The focusing lens of a cloth cutter must be set for height by hand and come out for cleaning while still held. Its carrier slides in a fixed barrel above the bed.

Datum: the carrier's lower end at the normal setting.

- The barrel's bore is 20 mm and its mouth is 46 mm up. The bed is 36 mm down.
- Travel: 3 mm down, 22 mm up, with stops. An M4 screw in the barrel, 54 mm up, bears on the carrier from the front.
- With the nozzle off, the carrier must drop clear of the barrel above the bed.
- Lens: 20 x 2 mm, lower face 15 mm up. A threaded ring M22 x 1 holds it through an O-ring, the thread reaching 12.3 mm up.
- The nozzle screws in below, M22 x 1, 7.8 mm deep, with a 26 mm shoulder.
- Beam: 14 mm. Air at 0.3 bar acts under the lens.
- 200 a year.

Dropping out limits the length. A carrier of 74 mm has 28 mm inside the barrel, so it comes free with 8 mm left above the bed. At the lowest setting 25 mm still guides it.

The upper part is 19.94 mm in diameter, for a close slide. Below it a 26 mm cell, 22 mm long, makes room for the lens and matches the nozzle's shoulder.

The lens enters from below and rests against a step up to the 14 mm beam bore, so the air, with about 9 N, presses it onto its seat. A short cone leads it into the 20.2 mm recess. One M22 x 1 thread, 12.5 mm deep, takes both the ring and the nozzle.

A milled flat 29 mm long takes the M4 screw: 25 mm of travel plus the screw's own width. Its ends are the stops. The wall there is still 2 mm.

The tube is turned from both ends in 6061-T6 and anodised, to resist wear from the barrel.

The model, in FreeCAD:

```python
"""Lens tube."""

import FreeCAD as App
import Part
from FreeCAD import Vector

Z_BED = 850
LEAD_IN = 0.5
Z_LASER = 1020
HEAD_DROP = 45
BEAM_BORE = 14
SLIDE_PLAY = 0.06
BARREL_BORE = 20
LOCK_DROP = 35
LENS_BORE = 20.2
LENS_T = 2
LENS_THREAD = 22
CELL_D = 26
NOZZLE_LENGTH = 28
LENS_SEAT = 15
LENS_TAP = 12.5
LENS_CONE = 1
Z_CELL = Z_BED + 8 + NOZZLE_LENGTH  # the lens stands 51 above the bed
CELL_LENGTH, LENS_TUBE_LENGTH, FOCUS = 22, 74, (-3, 22)  # with the nozzle off, the tube drops out of the barrel 8 above the bed
Z_LOCK = Z_LASER - HEAD_DROP - LOCK_DROP
LOCK_FLAT, LOCK_SPAN = 9, (Z_LOCK - Z_CELL - FOCUS[1] - 2, Z_LOCK - Z_CELL - FOCUS[0] + 2)  # from the axis and along it


def block(x0, x1, y0, y1, z0, z1):
    return Part.makeBox(x1 - x0, y1 - y0, z1 - z0, Vector(x0, y0, z0))


def turned(profile):
    """A profile of (radius, z) revolved about z."""
    points = [Vector(x, 0, z) for x, z in profile]
    half = Part.Face(Part.makePolygon(points + points[:1]))
    return half.revolve(Vector(0, 0, 0), Vector(0, 0, 1), 360)


r, cell, core = (BARREL_BORE - SLIDE_PLAY) / 2, CELL_D / 2, (LENS_THREAD - 1) / 2
tube = turned([
    (LENS_THREAD / 2, 0),
    (cell, 0),
    (cell, CELL_LENGTH),
    (r, CELL_LENGTH),
    (r, LENS_TUBE_LENGTH - LEAD_IN),
    (r - LEAD_IN, LENS_TUBE_LENGTH),
    (BEAM_BORE / 2, LENS_TUBE_LENGTH),
    (BEAM_BORE / 2, LENS_SEAT + LENS_T),
    (LENS_BORE / 2, LENS_SEAT + LENS_T),  # seat for a 20 mm lens
    (LENS_BORE / 2, LENS_SEAT),
    (core, LENS_SEAT - LENS_CONE),  # the cone leads the lens in
    (core, LENS_TAP),
    (LENS_THREAD / 2, LENS_TAP),  # M22 x 1
])
tube = tube.cut(block(-cell, cell, -cell, -LOCK_FLAT, *LOCK_SPAN))  # the thumb screw's flat, whose ends stop the tube

result = tube
Part.show(result)
```
